- Stops a hole in a sheet ledge round two upright tubes, so that room air is not drawn into a furnace head held a few mbar under the room.
- Datum: centre of the hole, at the ledge's top face.
- Hole: 20 mm, in 1.5 mm sheet.
- Tubes: 4.76 mm in diameter, 10 mm apart, 5 mm to each side of the centre. They are in place first and stand up through the hole; they slide a little as the hot parts below grow.
- Below the ledge, walls stand 12.3 mm and 13 mm from the centre, in line with the tubes.
- Fitted and pulled out by hand, without tools. It carries no load.
- Cool top of the furnace head, under 200 °C.
- 480 a year.

Sealing a sheet edge and two sliding tubes with one piece calls for something soft. Silicone stands the heat, and at 480 a year a simple compression mould pays.

The shank is 20.5 mm in the 20 mm hole, a light squeeze that holds without glue. Its lower 2 mm tapers to 19.5 mm so that it starts easily. A 22 mm shoulder stops it on the ledge, and the top widens to 27 mm over 7 mm to give fingers a hold.

The tubes come up from below, so each passage starts as a 7.5 mm funnel and narrows to a lip of 4.6 mm over the top 2 mm. Only that short lip touches the tube, with 0.16 mm of stretch. It seals against a few mbar and still lets the tube slide.

Outside, the shape only widens upward; the funnels open downward. Nothing is undercut, so a two-part mould opens straight.

CAD program (FreeCAD, mm):

```python
"""Bushing. Stops the hole in the ledge round two tubes; funnels lead them into its lips, where they slide."""

import FreeCAD as App
import Part
from FreeCAD import Vector

INNER_Y = 45
OUTER_Y = 55
BUSH_TOP, BUSH_NECK, BUSH_H = 27, 22, 7
BUSH_HOLE, BUSH_SHANK, BUSH_GRIP, BUSH_LEAD = 20, 6, 0.5, 2  # a soft stopper
BUSH_BORE, BUSH_LAND, BUSH_FUNNEL = 4.6, 2, 7.5

shank = (BUSH_HOLE + BUSH_GRIP) / 2
profile = Part.makePolygon([
    Vector(0, 0, -BUSH_SHANK),
    Vector(shank - BUSH_GRIP, 0, -BUSH_SHANK),
    Vector(shank, 0, BUSH_LEAD - BUSH_SHANK),
    Vector(shank, 0, 0),
    Vector(BUSH_NECK / 2, 0, 0),
    Vector(BUSH_TOP / 2, 0, BUSH_H),
    Vector(0, 0, BUSH_H),
    Vector(0, 0, -BUSH_SHANK),
])
bushing = Part.Face(profile).revolve(Vector(0, 0, 0), Vector(0, 0, 1), 360)

for y in (-(OUTER_Y - INNER_Y) / 2, (OUTER_Y - INNER_Y) / 2):
    funnel = Part.makeCone(BUSH_FUNNEL / 2, BUSH_BORE / 2, BUSH_SHANK + BUSH_H - BUSH_LAND, Vector(0, y, -BUSH_SHANK))
    bore = Part.makeCylinder(BUSH_BORE / 2, BUSH_LAND, Vector(0, y, BUSH_H - BUSH_LAND))
    bushing = bushing.cut(funnel).cut(bore)

result = bushing
Part.show(result)
```
